An owner bolts the robot's moving arm to this disc, and must be able to replace it from the front without opening the servo. Zero is the case's front face on the output axis, z rearward.

- Arm: eight 1.2 mm holes on an 8.6 mm circle, in front of the case. The frame's cheeks are 12.3 mm apart.
- Bearing 5 x 8 x 2, z 0 to 2; inner ring 5.8 mm outside.
- Fixed stays leave 3.25 mm of radius behind z 2.4.
- Output gear: a 4.22 mm socket from z 8.45 to 11.8. From z 9.2 it has 15 ribs on a 16 pitch, the top one missing, reaching in to 3.77 mm diameter, 0.25 wide there, flanks 35 degrees. A 0.96 mm pilot hole goes on from z 11.8 to 16.8.

The clutch behind it skips at 0.33 N m. The steady load is 0.8 kg on a 10 mm lever. Owners need to see the zero position, at the top. 200,000 a year, plus spares.

A separate metal shaft would need its own joint to the disc, so I mould disc and shaft as one in acetal.

The disc is 11.8 mm wide and 2 thick, 0.2 mm off the case. That leaves 1 mm of plastic outside the arm's holes, or 0.8 mm at the top, where a small notch in the rim marks zero.

The shaft's tip seats on the socket's floor, so the 5.8 mm hub stops 0.05 mm short of the bearing and could touch only its inner ring. A 4.98 mm journal slides into that ring. The shaft then narrows to 4.2 mm and ends in 15 flutes with a 3.8 mm core. One flute is left out, so it can't go in turned.

A 1.2 x 16 screw runs through the middle and gets 3.4 mm of thread in the gear. Its head lies deep in a 1.85 mm hole, clear of the arm. The screw's hole weakens the core little: at 0.33 N m it bears about 31 MPa of shear, where acetal yields near 40. The lead-in at the tip helps an owner to find the socket.

The part in CadQuery (millimetres):

```python
"""Horn."""

import math
import cadquery as cq

DRAFT = 0.5
BOSS_END = 2.4
GATE_MARK_DEEP = 0.2
GATE_PIP = 0.7
UP = 90
SLIP_PLAY = 0.02
FIRST_Z, FIRST_WIDE = 1.45, 0.8
SECOND_WIDE = 0.8
THIRD_WIDE = 1.1
CLUTCH_WIDE = 2.9
THRUST_PLAY = 0.05  # play at each end of the smaller gears in the case, and the gap between hub and bearing
WHEEL_GAP, OUTPUT_GAP = 0.2, 0.3  # gaps between the gears in the case; they help to place OUTPUT_Z, the output gear's front
SECOND_Z = FIRST_Z + FIRST_WIDE + 3 * THRUST_PLAY + WHEEL_GAP
THIRD_Z = SECOND_Z + SECOND_WIDE + 4 * THRUST_PLAY + WHEEL_GAP
CLUTCH_Z = THIRD_Z + THIRD_WIDE + 3 * THRUST_PLAY + WHEEL_GAP
OUTPUT_Z = CLUTCH_Z + CLUTCH_WIDE + OUTPUT_GAP
FRONT_BEARING_BORE = 5
BEARING_WIDE = 2
HORN_D, HORN_THICK, HORN_GAP, HORN_EDGE = 11.8, 2, 0.2, 0.25
HORN_Z = -HORN_GAP - HORN_THICK
HORN_HOLES, HORN_CIRCLE, HORN_HOLE, HORN_MOUTH = 8, 8.6, 1.2, 1.7
HORN_CENTRE, HORN_CENTRE_MOUTH, HORN_CENTRE_DEEP = 1.85, 2.05, 1.4  # the screw's dark head lies deep in this hole
HORN_SEAT = HORN_Z + HORN_CENTRE_DEEP
HORN_NOTCH, HORN_NOTCH_DEEP = 0.4, 0.2
HORN_GATE_X, HORN_GATE_MARK = -2.2, 1.3
HORN_HUB, SHAFT_D = 5.8, 4.2  # the shaft's size at the gear
SPLINE_Z, SPLINE_END, SPLINE_ROOT, SPLINE_LEAD_IN = 9.1, 11.8, 3.8, 0.25
FLUTES, FLUTE_FLOOR, FLUTE_FLANK = 16, 0.25, 35
SCREW_CLEAR = 1.3


def lean(length, angle=DRAFT):
    return length * math.tan(math.radians(angle))


def gate_mark(at, d, pip=GATE_PIP):
    """Cutter for the dimple that keeps a pin gate's pip level with the face."""
    dimple = cq.Solid.makeCone(d / 2, d / 2 - GATE_MARK_DEEP, GATE_MARK_DEEP)
    return (
        cq.Workplane(obj=dimple)
        .cut(cq.Workplane("XY").circle(pip / 2).extrude(GATE_MARK_DEEP))
        .translate(at)
    )


def flutes():
    """The spline's gaps on the horn's shaft."""
    step, deep = 360 / FLUTES, SHAFT_D - SPLINE_ROOT
    mouth = FLUTE_FLOOR / 2 + lean(deep, FLUTE_FLANK)
    gap = (
        cq.Workplane("XY")
        .polyline([(0, -FLUTE_FLOOR / 2), (deep, -mouth), (deep, mouth), (0, FLUTE_FLOOR / 2)])
        .close()
        .extrude(SPLINE_END - SPLINE_Z)
        .val()
    )
    return (
        cq.Workplane("XY", origin=(0, 0, SPLINE_Z))
        .polarArray(SPLINE_ROOT / 2, UP + step, step, FLUTES - 1, fill=False)
        .eachpoint(lambda loc: gap.moved(loc), True)
    )


hub_end, journal = -THRUST_PLAY, (FRONT_BEARING_BORE - SLIP_PLAY) / 2
neck = SHAFT_D / 2 + lean(OUTPUT_Z - BOSS_END)

# Hub, journal, shaft and spline
horn = (
    cq.Workplane("XZ")
    .polyline([
        (0, HORN_Z), (HORN_D / 2 - lean(HORN_THICK), HORN_Z), (HORN_D / 2, -HORN_GAP),
        (HORN_HUB / 2, -HORN_GAP), (HORN_HUB / 2, hub_end), (journal, hub_end), (journal, BEARING_WIDE),
        (neck, BOSS_END), (SHAFT_D / 2, OUTPUT_Z), (SHAFT_D / 2, SPLINE_END - SPLINE_LEAD_IN),
        (SHAFT_D / 2 - SPLINE_LEAD_IN, SPLINE_END), (0, SPLINE_END),
    ])
    .close()
    .revolve(360, (0, 0, 0), (0, 1, 0))
    .edges("<Z")
    .fillet(HORN_EDGE)
)
horn = horn.cut(flutes())
screw_way = cq.Solid.makeCone(
    SCREW_CLEAR / 2,
    SCREW_CLEAR / 2 + lean(SPLINE_END - HORN_SEAT),
    SPLINE_END - HORN_SEAT,
    cq.Vector(0, 0, HORN_SEAT),
)
horn = horn.cut(cq.Workplane(obj=screw_way))

front = cq.Workplane(cq.Plane((0, 0, HORN_Z), (1, 0, 0), (0, 0, -1)))
horn = (
    horn.copyWorkplane(front)
    .polarArray(HORN_CIRCLE / 2, 0, 360, HORN_HOLES)
    .cskHole(HORN_HOLE, HORN_MOUTH, 90, HORN_THICK)
    .pushPoints([(0, 0)])
    .cskHole(HORN_CENTRE, HORN_CENTRE_MOUTH, 90, HORN_CENTRE_DEEP)
)
horn = horn.cut(gate_mark((HORN_GATE_X, 0, HORN_Z), HORN_GATE_MARK))
horn = horn.cut(
    cq.Workplane("XY", origin=(0, HORN_D / 2, HORN_Z))
    .box(HORN_NOTCH, 2 * HORN_NOTCH_DEEP, HORN_THICK, centered=(True, True, False))
)

result = horn
```
